The yoke swings a robot thumb through 100° and carries its base pivot. 500 a year. Datum: x is the swing axis, origin mid-housing.

- It straddles a housing with faces at x ±5.4, bush flanges to ±5.5 and a nose of 4.6 mm radius.
- The shaft drives it by a 3.716 mm square key between x −6.9 and −5.55. Its other end is round, 2.97 mm. Heads of 5.4 mm sit at x ±6.9.
- Before its range starts, it must stop on a housing land at z 4.9, y 4 to 7.6.
- Thumb base: a 3 mm pivot through (−5.3, 8.6, 11.6), along (0.254, −0.931, 0.261). The thumb's two arms stand 6.9 mm apart, centred there.
- A link with a 2.9 mm slot turns on a 2 mm pin, parallel to that pivot, through (−9.6, 6.3, 7.5).
- A silicone bellows round the thumb's root closes in on the fork's +x end. There the yoke must stay inside a line from x 7.3, z 2 to x 5.55, z 7.9.
- Loads: 0.85 N m at the key; about 140 N at pivot and pin.

The two axes are skewed, so this is a fork with a slanted head. It is milled from 7075-T6, whose strength suits the small key. The fork is cut first, and then holds the piece while the head is cut on an angle plate.

The cheeks start at x ±5.55, which leaves 0.05 mm to each bush flange, and are 1.75 mm thick. One has the square hole for the key. The other has a 2.95 mm hole, a light press on the shaft's round end. To clear the bellows, this second cheek is bevelled from z 2 upward, and is only 0.9 mm thick at the web's underside; the key's torque goes through the first.

A web 3 mm thick joins the cheeks. Its underside lies at z 4.9, clears the housing's nose by 0.3 mm, and lands flat on the stop, so homing needs no extra piece. A wing of the web reaches out to the head.

The head is 6.6 mm wide between the thumb's arms, and narrows to a 2.6 mm fin in the link's slot. Both have 0.15 mm on each side.

The part in CadQuery (millimetres):

```python
"""Thumb yoke. Swings on its housing. A wing of its web carries the head, with the thumb's base pivot and a fin for the fixed end of its link"""

import math
import cadquery as cq

GAP = 0.15  # between faces that pass each other
SIDES = (-1, 1)
FAR = 60  # reaches through any piece
PIVOT_D = 3
KEY_W = 3.7
KEY_CORNER_R = 0.2
END_HOLE_D = 2.95
HEAD_D = 5.4
HEAD_PLAY = 0.2
DOWEL_D = 2
HOMING = 2  # each drive finds its zero on a stop, so many degrees before its range
HOUSING_HALF = 5.4
CHEEK_X = HOUSING_HALF + GAP
KNUCKLE_HEAD_X = 6.9
THUMB_AT, THUMB_ALONG, THUMB_ACROSS = (56.7, -43.7, 59.3), (0.6, -0.642, 0.498), (-0.6, -0.758, -0.254)
SWING_OPEN = -40
THUMB_BASE = (9.6, -40.5)
THUMB_LINK_FOOT = (3.5, -42.2)
YOKE_HALF = 3.3
YOKE_FIN_HALF = 1.3
SWING_AT, SWING_SKEW = (24, -15, 26), 12
YOKE_CHEEK_R = 4.2
YOKE_CHEEK_X = 7.3
YOKE_WEB = (4.9, 7.9)
YOKE_WING, YOKE_LEG_ROOM = [(3, YOKE_CHEEK_R), (-2, 8), (-CHEEK_X, 8)], 2.5  # of the web, to the head: x, y; round the link's pin
YOKE_BEVEL = [(YOKE_CHEEK_X, 2), (CHEEK_X, YOKE_WEB[1])]  # clears the bellows: x, z


def outline(workplane, points):
    """Draws a closed wire through corners (u, v), or (u, v, radius) where they are rounded."""
    corners = []
    for before, point, after in zip(points[-1:] + points[:-1], points, points[1:] + points[:1]):
        at, radius = cq.Vector(*point[:2]), point[2] if len(point) > 2 else 0
        if not radius:
            corners.append([(at.x, at.y)])
            continue
        back = (cq.Vector(*before[:2]) - at).normalized()
        on = (cq.Vector(*after[:2]) - at).normalized()
        half = math.acos(max(-1, min(1, back.dot(on)))) / 2
        reach = radius / math.tan(half)
        middle = at + (back + on).normalized() * (radius / math.sin(half) - radius)
        corners.append([(p.x, p.y) for p in (at + back * reach, middle, at + on * reach)])
    wire = workplane.moveTo(*corners[0][0])
    for i, corner in enumerate(corners):
        if i:
            wire = wire.lineTo(*corner[0])
        if len(corner) == 3:
            wire = wire.threePointArc(corner[1], corner[2])
    return wire.close()


along, across = cq.Vector(*THUMB_ALONG), cq.Vector(*THUMB_ACROSS)
THUMB = cq.Location(cq.Plane(THUMB_AT, along.cross(across).cross(along), along))
SWING_SEAT = cq.Location(cq.Plane(SWING_AT, (0, 0, -1), (1, 0, 0)))
SWING = SWING_SEAT * cq.Location((0, 0, 0), (1, 0, 0), SWING_SKEW)
YOKE_TURN = HOMING - SWING_OPEN
YOKE = SWING * cq.Location((0, 0, 0), (1, 0, 0), YOKE_TURN)

YOKE_HEAD = YOKE.inverse * THUMB  # the thumb's frame, seen from the yoke


def head_side(x=0):
    """A workplane in the thumb's (y, z) at x; it extrudes toward the thumb's +x."""
    return cq.Workplane(cq.Plane(YOKE_HEAD * cq.Location(cq.Plane((x, 0, 0), (0, 1, 0), (1, 0, 0)))))


(base_y, base_z), (foot_y, foot_z), (web, face), r, x = THUMB_BASE, THUMB_LINK_FOOT, YOKE_WEB, YOKE_CHEEK_R, YOKE_CHEEK_X
head = [(base_y + 3, base_z + 3, 2.9), (base_y - 2.4, base_z + 3, 2.2), (foot_y + 1.8, foot_z + 2.1, 2.1), (foot_y - 2, foot_z + 2, 1.9), (foot_y - 1.6, -53), (base_y + 1.5, -54), (base_y + 3, base_z - 3, 4)]
leg_y, leg_z = foot_y + YOKE_LEG_ROOM, foot_z - YOKE_LEG_ROOM

# head, with one side of the fin, down to the web
yoke = outline(head_side(), head).extrude(YOKE_HALF, both=True)
yoke = yoke.cut(head_side(-YOKE_FIN_HALF).moveTo(0, -FAR).rect(leg_y, FAR, centered=False).extrude(-3))
yoke = yoke.cut(cq.Workplane("XY", origin=(0, 0, web)).rect(2 * FAR, 2 * FAR).extrude(-FAR))

# cheeks and web, with its wing
cheeks = [(-r, -r, r - 0.05), (r, -r, r - 0.05), (r, face), (-r, face, 6)]
yoke = yoke.union(outline(cq.Workplane("YZ"), cheeks).extrude(x, both=True))
yoke = yoke.union(
    cq.Workplane("XY", origin=(0, 0, web))
    .polyline([*YOKE_WING, (YOKE_WING[-1][0], r)])
    .close()
    .extrude(face - web)
)

# room for the link's leg, on the other side of the fin
leg_room = [(-9, leg_z, 2.1), (leg_y, leg_z, 2.1), (leg_y, 0, 2.1), (-9, 0, 2.1)]
yoke = yoke.cut(outline(head_side(YOKE_FIN_HALF), leg_room).extrude(15))

# bevel, and room for the housing between the cheeks
yoke = yoke.cut(cq.Workplane("XZ").polyline([*YOKE_BEVEL, (x, face)]).close().extrude(r, both=True))
yoke = yoke.cut(cq.Workplane("XY", origin=(0, 0, web)).rect(2 * CHEEK_X, 18).extrude(-9 - web))

# the swing's shaft: a square hole for its key on -x and a round hole on +x, both press fits, and the seats of both heads
yoke = yoke.cut(
    cq.Workplane("YZ", origin=(-CHEEK_X + 0.1, 0, 0))
    .rect(KEY_W, KEY_W)
    .extrude(-3)
    .edges("|X")
    .fillet(KEY_CORNER_R)
)
yoke = yoke.cut(cq.Workplane("YZ", origin=(CHEEK_X - 0.1, 0, 0)).circle(END_HOLE_D / 2).extrude(3))
for way in SIDES:
    yoke = yoke.cut(
        cq.Workplane("YZ", origin=(way * KNUCKLE_HEAD_X, 0, 0))
        .circle((HEAD_D + HEAD_PLAY) / 2)
        .extrude(way * 2)
    )

# the thumb's base pivot and the link's pin
yoke = yoke.cut(head_side().moveTo(base_y, base_z).circle(PIVOT_D / 2).extrude(4, both=True))
yoke = yoke.cut(head_side().moveTo(foot_y, foot_z).circle(DOWEL_D / 2).extrude(2, both=True))

result = yoke
```
